Three metal rods sense molten aluminium by passing a small current at 12 V. They must be held on a steel arm without touching it or one another.

- Rods: 8 mm, side by side 23 apart, axes 14 above a steel pad.
- Each passes through an upright steel barrel, 13.9 mm across, reaching from 5 to 31 above the pad. A screw in the barrel grips the rod; its lock nut, on top, must bear on the barrel.
- The pad has two M5 threads 54 apart along the rods, 11.5 to one side of the middle rod. A steel sleeve stands on each: 7.8 mm across, with an 11.6 mm head whose underside is 18 above the pad.
- The place is over 300 mm above the bath. Splashes and damp release agent reach it.
- 200 a year.

Since barrels and sleeves take every screw's force, the block only has to insulate and stay put. PTFE does that: it stands about 260 °C, takes up no water, and sheds release agent. It creeps under load, but nothing here depends on its grip. The temperature at this spot should still be measured.

I saw it from bar to 78 x 75 x 30 and drill it; there are no other shapes. The barrels' holes and the seats for the sleeves' heads have flat floors, so the drill stops short there and an end mill finishes them: the point of a 14 mm drill is 4.2 mm long, and at full depth would leave only 0.8 mm under a barrel. The rod holes are 8.2 mm. The barrels' holes are 14 mm and stop 5 mm above the pad, which leaves that much PTFE under live metal, with 9 mm between barrels.

Each sleeve has an 8 mm hole between two rods, with 3.4 mm of wall to either. It opens to 12 mm at a height of 18, where the sleeve's head holds the block down. At 30 high the block ends 1 mm below the barrels' tops, so the lock nuts meet steel.

The model, in CadQuery:

```python
"""Probe clamp. Only insulates the rods from the forearm: every screw bears on steel."""

import cadquery as cq

TUBE = (100, 80)
CLAMP = (78, 75, 30)
PAD_T = 6
CLAMP_SCREWS = (54, 11.5)
CLAMP_SEAT, CLAMP_SLEEVE, CLAMP_SLEEVE_HEAD, BARREL_D, BARREL_Z = 12, 8, (12, 2), 14, (5, 31)
PROBE_D = 8
PROBE_HOLE = 8.2
PROBE_Y = 70
PROBE_PITCH = 23

TUBE_TOP = TUBE[0] / 2
CLAMP_HOLES = [(way * CLAMP_SCREWS[0] / 2, -CLAMP_SCREWS[1]) for way in (-1, 1)]
PROBE_HEIGHT = PROBE_Y - TUBE_TOP - PAD_T
PROBE_ACROSS = (-PROBE_PITCH, 0, PROBE_PITCH)
PROBE_HOLE_Z = PROBE_HEIGHT + (PROBE_HOLE - PROBE_D) / 2  # a rod lies on its hole's floor

clamp = (
    cq.Workplane("XY")
    .box(*CLAMP, centered=(True, True, False))
    .faces(">X")
    .workplane(origin=(0, 0, 0))
    .pushPoints([(y, PROBE_HOLE_Z) for y in PROBE_ACROSS])
    .hole(PROBE_HOLE)
    .faces(">Z")
    .workplane(origin=(0, 0, 0))
    .pushPoints([(0, y) for y in PROBE_ACROSS])
    .hole(BARREL_D, CLAMP[2] - BARREL_Z[0])
    .faces(">Z")
    .workplane(origin=(0, 0, 0))
    .pushPoints(CLAMP_HOLES)
    .cboreHole(CLAMP_SLEEVE, CLAMP_SLEEVE_HEAD[0], CLAMP_SEAT)
)

result = clamp
```
